Inside a geared robot joint, this hub carries the motor's magnet ring and turns its hollow steel shaft at up to 2,400 rpm and 0.92 N m. Distances run back along the axis from the motor housing's front face: the magnet ring, 24 mm in bore, lies at 4 to 15 mm, and a fixed 12 mm bearing boss reaches to 8 mm. The shaft offers a collar at 9.5 mm and behind it a straight-knurled tail, about 5.5 mm across, to 13.5 mm. An encoder ring of 21 × 15 × 1.5 mm must sit at 15.8 to 17.3 mm, and a 4 mm magnet that turns separately occupies the axis from 14.3 to 17.3 mm. The joint gears down 36:1, so inertia here counts 1,296-fold at the output. 1,200 a year.

Low inertia calls for light metal, and a steel knurl needs something softer to bite into. Turned 7075 serves both, and it does not disturb the encoder's field.

The hub is a cup. Its 20 mm bore clears the fixed boss and leaves a wall of 2 mm under the magnets. The floor stops against the shaft's collar at 9.5 mm, which sets the hub's place along the axis.

The 5.5 mm bore runs right through. Its front part grips the knurl, and its rear part leaves 0.75 mm all round the separate 4 mm magnet.

Outside, a 26 mm lip, 0.8 mm thick, stops the motor's magnets on one side and backs the encoder ring on the other. Both rings are bonded with 0.06 mm of play on the diameter. At peak torque the motor magnets' bond carries 77 N over 827 mm², or 0.09 MPa.

CAD program (CadQuery, mm):

```python
"""Leg rotor hub. z = 0 on the motor housing's front face, and the hub lies behind it, at negative z."""

import cadquery as cq

LEAD_IN = 0.3
BOND = 0.06
STACK_END = 15
ROTOR_BEARING = (4, 9, 4)
HUB_SEAT = 5.5
ROTOR_MAGNET = (15, 21, 1.5)

stack, hub, hub_bore = 11, 24, 20
stack_at = STACK_END - stack

SHAFT_SHOULDER = -2 * ROTOR_BEARING[2]
HUB_FLOOR, HUB_BACK = SHAFT_SHOULDER - 1.5, -STACK_END - 0.8  # the hub is pressed on up to the shaft's collar
HUB_END = HUB_BACK - ROTOR_MAGNET[2]
HUB_NOSE = [(ROTOR_MAGNET[0] / 2 - LEAD_IN, HUB_END), ((ROTOR_MAGNET[0] - BOND) / 2, HUB_END + LEAD_IN), ((ROTOR_MAGNET[0] - BOND) / 2, HUB_BACK)]

front, journal, lip = 0.5 - stack_at, (hub - BOND) / 2, hub / 2 + 1
outside = [(hub / 2 - LEAD_IN, front), (journal, front - LEAD_IN), (journal, -STACK_END), (lip, -STACK_END), (lip, HUB_BACK)]

# A bore with a lead-in or countersink.
seat = [(HUB_SEAT / 2, HUB_END), (HUB_SEAT / 2, HUB_FLOOR - LEAD_IN), (HUB_SEAT / 2 + LEAD_IN, HUB_FLOOR)]

result = (
    cq.Workplane("XZ")
    .polyline([(hub_bore / 2, front), *outside, *HUB_NOSE[::-1], *seat, (hub_bore / 2, HUB_FLOOR)])
    .close()
    .revolve(360, (0, 0, 0), (0, 1, 0))
)
```
